When a vise's sliding handle is let go upright, about 0.3 kg of steel drops up to 130 mm and its end knob would strike the screw's head; this part softens that stop, so that it neither clatters nor nips a finger. It sits on the handle's 14 mm bar, against a knob of 18 mm diameter, and meets the side of a round head, 35 mm in diameter, at the edge of a 14.5 mm hole. Every millimetre of its length shortens the handle's reach; it must stay against its knob unaided, amid oil and grease, and each vise has two, making 8,000 a year.

The drop carries only about 0.4 J, so a plain rubber ring is enough. Oil and grease decide the rubber: NBR.

The bore is 13.6 mm on a 14 mm bar. That stretches it by about 3%, enough to grip the bar without glue and still push on by hand.

Outside it measures 24 mm, which is 3 mm more than the knob all round, so the rubber leads the steel wherever the handle meets the head. The length of 8 mm is a compromise between cushion and lost reach.

The section is an even 5.2 x 8 mm with 1 mm radii on all edges. It fills and cures evenly when pressed in a simple two-part mould. Both ends are alike, so it can't be fitted the wrong way round.

The part in FreeCAD (millimetres):

```python
"""Bumper."""

import FreeCAD as App
import Part
from FreeCAD import Vector

HANDLE_D = 14
BUMPER_D, BUMPER_L, BUMPER_GRIP = 24, 8, 0.4

bore = (HANDLE_D - BUMPER_GRIP) / 2

ring = Part.makeCylinder(BUMPER_D / 2, BUMPER_L).cut(Part.makeCylinder(bore, BUMPER_L))
rims = [e for e in ring.Edges if isinstance(e.Curve, Part.Circle)]
result = ring.makeFillet(1, rims)

Part.show(result)
```
